A tug on the controller cable of an autosampler must not reach the plug inside, so the cable's 7.3 mm round jacket has to be clamped where it enters the housing. It lies across the end of a rib about 2 mm wide, between two bosses 18 mm apart whose ends are level with the rib and which take 2.9 mm screws with 5.5 mm heads. The 18 thin cores must not be crushed however hard the screws are turned, the housing's floor is 20.8 mm beyond the bosses' ends, and 3,000 clamps are needed a year.

This is a saddle with a channel 6.6 mm deep for a 7.3 mm jacket. When its flanges meet the bosses, the jacket is squeezed by 0.7 mm, about a tenth. More torque then only presses flange on boss, so the cores are safe.

The channel is about 7.4 mm wide at its mouth and has 3.5 mm radii at the bottom, so it lies round the jacket. The saddle is 8 mm long and spreads the force on its side, while the narrow rib opposite bites into the jacket and holds it against a pull.

It is injection moulded in PC-ABS, tough enough for a part that stays under load. The hump has 2.3 mm sides and a 2.7 mm crown, and the flanges are 2.5 mm thick with 3.4 mm holes. The hump is kept under 12 mm wide, so the screw heads clear it by 0.3 mm.

The part in OpenSCAD (millimetres):

```openscad
// Cable cover. A saddle that squeezes the cable's jacket against the housing's rib.

$fn = 96;

CLEAR = 3.4;
CABLE_GRIP = 6.6;
eps = 0.01;

// A polygon with rounded corners.
module outline(points, radius) {
    offset(r = radius) offset(delta = -radius) polygon(points);
}

module rectangle(x0, x1, y0, y1) {
    translate([x0, y0]) square([x1 - x0, y1 - y0]);
}

// A rounded block from z0 down to z1; its sides lean in by the draft angle.
module pad(x0, x1, y0, y1, radius, z0, z1, angle) {
    height = z0 - z1;
    hull()
        for (x = [x0 + radius, x1 - radius], y = [y0 + radius, y1 - radius])
            translate([x, y, z1])
                cylinder(h = height, r1 = radius - height * tan(angle), r2 = radius);
}

module profile() {
    difference() {
        union() {
            rectangle(-13 - eps, 13 + eps, -2.5, 0);
            outline([[-6.1, 6], [-5.8, -9.3], [5.8, -9.3], [6.1, 6]], 5.5);
        }
        outline([[-3.8, 6], [-3.55, -CABLE_GRIP], [3.55, -CABLE_GRIP], [3.8, 6]], 3.5);
        rectangle(-14, 14, 0, 10);
    }
}

module cover() {
    difference() {
        intersection() {
            rotate([90, 0, 0])
                linear_extrude(height = 2 * (4 + eps), center = true)
                    profile();
            pad(-13, 13, -4, 4, 2, 0, -10, 1);
        }
        for (x = [-9, 9])
            translate([x, 0, -2.5 - eps])
                cylinder(h = 2.5 + 2 * eps, r = CLEAR / 2);
    }
}

cover();
```
